Inside a circuit breaker's trip magnet, a fixed pole piece has to attract a 5.5 mm plunger, stop it after 4 mm and seat its return spring. Taking the underside of the magnet frame's lower arm as zero, the arm is 1.2 mm thick with a 5.5 mm hole, the plunger's face rests 11.6 mm above, and the spring, 3.2 mm outside and 2.8 inside, is 10 mm long between its seat and that face; a plastic guide tube with a 5.6 mm bore stands on the arm. A 2 mm striker shaft runs down the axis to a head that starts 1.8 mm below zero, and in a short circuit the plunger is pulled hard onto the pole piece, of which 600,000 a year are wanted.

This is magnet pole, end stop and spring seat on one axis, which suits cold heading in low-carbon C10C steel.

The 5.5 mm shank rises 7.6 mm above the frame's underside, which leaves the 4 mm stroke. It clears the guide tube's bore by 0.05 mm a side.

The spring sits in a pocket 3.6 mm wide and 6 mm deep. After the stroke the spring is 10 − 4 = 6 mm long and lies wholly inside, so plunger and core meet face to face. Below the pocket, a drilled 2.3 mm hole passes the striker with 0.15 mm a side and leaves a 0.65 mm ledge for the spring.

The magnet pulls the core up toward the plunger, so a 7.2 mm flange bears under the frame. It is 1 mm thick and stays 0.8 mm clear of the striker's head. Against the plunger's blow, the seat is knurled to 5.6 mm and pressed into the 5.5 mm hole.

The part in OpenSCAD (millimetres):

```openscad
// Core. The plunger is toward +z; z = 0 lies 3.6 mm above the underside of the frame's lower arm, which is at YOKE[1].

$fn = 96;

PIN_D = 2;
YOKE = [-39.4, -3.6, -27.1, 14.2];  // outside: y, z, y, z
YOKE_T = 1.2;
CORE_D = 5.5;
CORE_TOP = 4;
CORE_BORE = 3.6;
CORE_FLOOR = -2;
CORE_FLANGE = 7.2;
CORE_FIT = 0.1;
eps = 0.01;

// Feature: a round boss or hole.
module boss(d, start, end) {
    translate([0, 0, start])
        cylinder(d = d, h = end - start);
}

difference() {
    union() {
        boss(CORE_FLANGE, YOKE[1] - 1, YOKE[1]);
        boss(CORE_D + CORE_FIT, YOKE[1], YOKE[1] + YOKE_T);  // knurled
        boss(CORE_D, YOKE[1], CORE_TOP);
    }
    boss(CORE_BORE, CORE_FLOOR, CORE_TOP + eps);
    boss(PIN_D + 0.3, -10, CORE_TOP + eps);
}
```
